Background: a robot's neck cover turns with the head. This part carries the cover on the turning shaft and tells the controller when the end of travel is reached.

Datum: turning axis and the part's underside; front is −y.

- It is clamped between a 48 mm gear hub below and a 48 × 50 mm block above, by four M4 screws on a 37 mm circle. A 25 mm shaft passes through.
- Front cover: two bosses whose ends lie at x ±52, y −72, 13 mm up, for 3.5 mm tapping screws driven forward.
- Back cover: two wells ending at x ±26, y +78, 13 mm up, for M3 screws from behind.
- An 8 mm stop pin hangs at y +62 on an M4 screw; it takes 65 N sideways.
- Two fixed light barriers, 95° to either side of the back, 80 mm from the axis: slot 5 mm wide, beam 12.5 mm down, slot floor 18.5 mm down. They should trip at 91 to 92° of turn.
- Push on the cover: 40 N from in front or behind, up to 131 mm up. Its front and back halves meet in the plane of the axis, 0.6 mm apart. 300 a year.

All the interfaces are small faces at different heights round one flat clamp, which suits a single bent sheet. I use 2 mm DC01, laser-cut and zinc plated.

The flat part is 122 mm wide in front and narrows to 70 mm at the back. Four ears, 18 mm wide, bend up to meet the cover's bosses and wells. Their holes are all 4.2 mm: in front the tapping screws pass through, at the back the same size takes M3 clinch nuts. A 40 N push acts up to 130 mm over the middle of the sheet. It presses one half of the cover against the other, so all four ears share it: about 10 × 130 = 1300 N mm each, or 108 MPa at the bend. The pushed half's ears bend first, until the 0.6 mm gap closes, and take somewhat more. DC01 may yield from about 140 MPa, so the ears hold, but with little to spare.

Between the rear ears a 10 mm wide tongue bends down as the vane, 80 mm from the axis. It reaches 16 mm down, past the beam and 2.5 mm short of the slot's floor. Half its width covers 3.6°, so it trips at 95 − 3.6 = 91.4°. Because vane and stop pin sit on the same sheet, their order cannot shift in assembly.

CAD program (build123d, mm):

```python
"""Turntable."""

import functools
import math
from build123d import *

CLEAR = {3: 3.4, 3.5: 4, 4: 4.5, 5: 5.5}  # clearance holes
CLINCH_HOLE = 4.2
SHEET = 2  # all bent sheet
PLATE_T = 6
PAN_BEARING = (25, 37, 7)
GEAR_PCD = 37
TABLE_EARS, TABLE_RISE = [(52, -72), (26, 78)], 13
STOP_R = 62
PAN_SWITCH, VANE = (80, 95), (10, 16)  # radius and angle from the back; the vane's width and drop. It cuts a beam at 91.4 degrees of pan


def sin(a):
    return math.sin(math.radians(a))


def cos(a):
    return math.cos(math.radians(a))


def tan(a):
    return math.tan(math.radians(a))


def outline(corners, at=Plane.XY):
    """A closed wire through corners (u, v) or (u, v, radius)."""
    turns = []
    for before, corner, after in zip([corners[-1], *corners], corners, [*corners[1:], corners[0]]):
        p = Vector(corner[:2])
        a, b = (Vector(before[:2]) - p).normalized(), (Vector(after[:2]) - p).normalized()
        r, half = corner[2] if len(corner) > 2 else 0, a.get_angle(b) / 2
        turns.append((p + a * (r / tan(half)), p + (a + b).normalized() * (r / sin(half) - r), p + b * (r / tan(half))) if r else (p,))
    edges = []
    for turn, following in zip(turns, [*turns[1:], turns[0]]):
        if len(turn) == 3:
            edges.append(Edge.make_three_point_arc(*map(at.from_local_coords, turn)))
        if (following[0] - turn[-1]).length > 1e-6:
            edges.append(Edge.make_line(at.from_local_coords(turn[-1]), at.from_local_coords(following[0])))
    return Wire(edges)


def grown(corners, by):
    """The same corners with every side moved outward."""
    area = sum(a[0] * b[1] - b[0] * a[1] for a, b in zip(corners, [*corners[1:], corners[0]]))
    hand, out = math.copysign(1, area), []
    for before, corner, after in zip([corners[-1], *corners], corners, [*corners[1:], corners[0]]):
        p = Vector(corner[:2])
        a, b = (p - Vector(before[:2])).normalized(), (Vector(after[:2]) - p).normalized()
        q = p + (a + b).cross(Vector(0, 0, hand)) * (by / (1 + a.dot(b)))
        convex = math.copysign(1, a.cross(b).Z * hand)
        out.append((q.X, q.Y, *(max(r + convex * by, 0.5) for r in corner[2:])))
    return out


def prism(corners, at, z0, z1, draft=0, true_at=None):
    """The outline from z0 to z1 along the plane's normal, widening that way by the draft from its size at true_at."""
    true_at = z0 if true_at is None else true_at
    if not draft:
        return Solid.extrude(Face(outline(corners, at.offset(z0))), at.z_dir * (z1 - z0))
    return Solid.make_loft([outline(grown(corners, (z - true_at) * tan(draft)), at.offset(z)) for z in (z0, z1)], ruled=True)


def mirrored(half):
    """A whole outline from the corners of its right half."""
    return [*half, *((-c[0], *c[1:]) for c in half[::-1] if c[0])]


def polar(r, angle):
    return r * cos(angle), r * sin(angle)


def circle_of(d, count, start=0):
    return [polar(d / 2, start + 360 * k / count) for k in range(count)]


def both(points):
    """Each point and its mirror image in x."""
    return [(s * p[0], *p[1:]) for p in points for s in (1, -1)]


BACK = Plane((0, 0, 0), (-1, 0, 0), (0, 1, 0))


def folded(path, t, at, start, end):
    """A strip of sheet whose middle follows the path in a plane, with bends of one thickness inside."""
    points, sides = [Vector(p) for p in path], ([], [])
    ways = [(b - a).normalized() for a, b in zip(points, points[1:])]
    for p, a, b in zip(points, [ways[0], *ways], [*ways, ways[-1]]):
        turn = a.cross(b).Z
        for hand, side in zip((1, -1), sides):
            q = p + Vector(0, 0, hand).cross(a + b) * (t / 2 / (1 + a.dot(b)))
            side.append((q.X, q.Y, (t if turn * hand > 0 else 2 * t) if abs(turn) > 1e-6 else 0))
    return prism([*sides[0], *sides[1][::-1]], at, start, end)


def sheet_piece(blanks, holes=(), windows=()):
    """Sheet metal from its flats and bent strips; holes: (plane, diameter, centres); windows: (plane, corners)."""
    cutters = [prism(corners, plane, -3, 7) for plane, corners in windows]
    with BuildPart() as piece:
        add(blanks)
        for plane, d, centres in holes:
            with Locations(*(plane.location * Pos(c) for c in centres)):
                Hole(d / 2, PLATE_T + 0.5)
        if cutters:
            add(cutters, mode=Mode.SUBTRACT)
    return piece.part


def flat(corners, t):
    return prism(corners, Plane.XY, 0, t)


GEAR_SPOTS = circle_of(GEAR_PCD, 4)


@functools.cache
def make_turntable():
    t, (front, back) = SHEET, TABLE_EARS
    blanks = [flat(mirrored([(front[0] + 9, front[1] + 2 * t), (front[0] + 9, -44, 10), (back[0] + 9, 10, 20), (back[0] + 9, back[1] - 2 * t)]), t),
              folded([(back[1] - 10, t / 2), (PAN_SWITCH[0], t / 2), (PAN_SWITCH[0], -VANE[1])], t, Plane.YZ, -VANE[0] / 2, VANE[0] / 2)]
    holes = [(Plane.XY, PAN_BEARING[0] + 0.2, [(0, 0)]), (Plane.XY, CLEAR[4], [*GEAR_SPOTS, (0, STOP_R)])]
    for x, y in TABLE_EARS:
        way = math.copysign(1, y)
        blanks += [folded([(y - way * 10, t / 2), (y - way * t / 2, t / 2), (y - way * t / 2, TABLE_RISE + 8)], t, Plane.YZ, s * x - 9, s * x + 9) for s in (1, -1)]
        holes.append((BACK.offset(y), CLINCH_HOLE, both([(x, TABLE_RISE)])))
    return sheet_piece(blanks, holes)


result = make_turntable()
```
